Three of these slide radially in a gripper's head, 120° apart, and carry the customer's fingers; 9,000 a year. Heights are from the slot's floor, radii from the gripper's axis, jaw closed; it opens by 4 mm.

- Slot: 10.06 mm wide, 5 mm deep, nickel-plated aluminium, open to the axis and running out to radius 20.9 mm.
- Cover over the slot: hardened steel, holding down out to radius 16.1 mm; its rim is at 16.2 mm and its top at 8 mm.
- Drive: a lever's round end, 4 mm across and 3 mm thick, coming up through the floor. Its centre is at radius 14.5 mm and its top reaches 3.2 mm.
- Finger: fits a 10 mm width, inner face at radius 16.6 mm. Two M3 screws run radially at 17.5 and 11 mm; the tip is at 21 mm.
- Load: 183 N towards the axis at the upper screw; 90 N along the axis at rest.
- Greased, no wipers, four cycles a second.

A load high on the post tips the jaw, so the design is about guided length. The jaw is an L: a foot under the cover and a post 8 mm thick outside it.

The foot is 15.2 mm long and ends 1.4 mm from the axis. Its heel is mitred at 30° down to 4 mm wide, which leaves 0.4 mm between neighbours when closed. Fully open, 10.5 mm is still guided, and heel and cover rim take 183 × 16.5/10.5 = 288 N each from the grip.

The foot is 4.97 mm high, for 0.03 mm of play. A pocket 4.1 mm wide and 3.5 mm deep takes the lever's end. This weakest section sees about 175 MPa with both loads acting.

Sliding and lever contact call for a hard skin on a tough core: 16MnCr5, milled from flat bar, case-hardened on the foot and the post's lowest 5 mm, and ground there. Closed, the post's lower end stands 4.3 mm inside the slot, so only the post above it is nickel-plated, and nickel does not rub on nickel. Shallow grease pockets lie in the sole and the foot's top.

The part in build123d (millimetres):

```python
"""Jaw. x runs outward from the post's inner face, which is at radius 16.6 when closed; z runs up from the sole.
GUIDE_Z, HEAD_Z and TIP_Z are heights above the gripper's mounting face."""

from math import radians, tan
from build123d import *

GUIDE_Z = 57  # floor of the jaw guides
HEAD_Z = 62
TIP_Z = 78
EDGE = 0.3  # usual chamfer
FINE_EDGE = 0.2
M3 = (3, 0.5)
JAW_R = 16.6  # axis to the post's inner face, closed
JAW_W, POST_T = 10, 8
JAW_H = TIP_Z - GUIDE_Z
FOOT_PLAY = 0.03  # between floor and cover
FOOT_L, FOOT_H = 15.2, HEAD_Z - GUIDE_Z - FOOT_PLAY
HEEL_W, HEEL_MITRE = 4, 30  # mitred, so that the three feet reach almost to the axis
HEEL_L = (JAW_W - HEEL_W) / 2 * tan(radians(HEEL_MITRE))
FOOT_ROOT = 0.5
TIP_EDGE, POST_EDGE = 0.5, 0.2
FINGER_HOLE_DROP, FINGER_HOLE_PITCH = 3.5, 6.5  # two M3 threads for a finger
FINGER_HOLE_ZS = (JAW_H - FINGER_HOLE_DROP, JAW_H - FINGER_HOLE_DROP - FINGER_HOLE_PITCH)
POCKET_L, POCKET_DEPTH, POCKET_CORNER = 5.8, 3.5, 1.3  # for the lever's upper head
GREASE_X, GREASE_W, GREASE_L, GREASE_DEPTH = -11.2, 2.5, 7, 0.2  # a grease pocket across the sole and the foot's top
PIVOT_R = 16.5
ROD_ARM = 12
JAW_ARM = 10
PISTON_STROKE = 4.8
JAW_STROKE = PISTON_STROKE * JAW_ARM / ROD_ARM
LEVER_HEAD_D = 4
POCKET_W = LEVER_HEAD_D + 0.1  # hardened as milled
POCKET_X = PIVOT_R - JAW_STROKE / 2 - JAW_R

half_w = JAW_W / 2
with BuildPart() as jaw:
    with BuildSketch(Plane.XZ) as side:
        Polygon((-FOOT_L, 0), (POST_T, 0), (POST_T, JAW_H), (0, JAW_H), (0, FOOT_H), (-FOOT_L, FOOT_H), align=None)
        fillet(side.vertices().sort_by_distance((0, FOOT_H))[0], FOOT_ROOT)
    extrude(amount=half_w, both=True)
    chamfer(jaw.edges().group_by(Axis.Z)[-1], TIP_EDGE)
    # the plan: mitred heel, and the post's outer edges broken
    with BuildSketch():
        Polygon((-FOOT_L, 0), (POST_T, 0), (POST_T, half_w - POST_EDGE), (POST_T - POST_EDGE, half_w),
                (HEEL_L - FOOT_L, half_w), (-FOOT_L, HEEL_W / 2), align=None)
        mirror(about=Plane.XZ)
    extrude(amount=JAW_H, mode=Mode.INTERSECT)
    # its inner edges, down to the root
    with BuildSketch(Plane.XY.offset(FOOT_H + FOOT_ROOT)):
        Polygon((0, half_w - POST_EDGE), (POST_EDGE, half_w), (0, half_w), align=None)
        mirror(about=Plane.XZ)
    extrude(amount=JAW_H, mode=Mode.SUBTRACT)
    with BuildSketch():
        with Locations((POCKET_X, 0)):
            RectangleRounded(POCKET_W, POCKET_L, POCKET_CORNER)
    extrude(amount=POCKET_DEPTH, mode=Mode.SUBTRACT)
    chamfer(jaw.edges().group_by(Axis.Z)[0], FINE_EDGE)
    with BuildSketch(Plane.XY, Plane.XY.offset(FOOT_H - GREASE_DEPTH)), Locations((GREASE_X, 0)):
        SlotOverall(GREASE_L, GREASE_W, rotation=90)
    extrude(amount=GREASE_DEPTH, mode=Mode.SUBTRACT)
    for face, half in ((Plane.YZ.offset(POST_T), Rot()), (Plane.YZ, Rot(180, 0, 0))):
        with Locations(face), Locations(*[(0, z) for z in FINGER_HOLE_ZS]), Locations(half):
            CounterSinkHole(M3[0] / 2, M3[0] / 2 + EDGE, POST_T, 90)

result = jaw.part
```
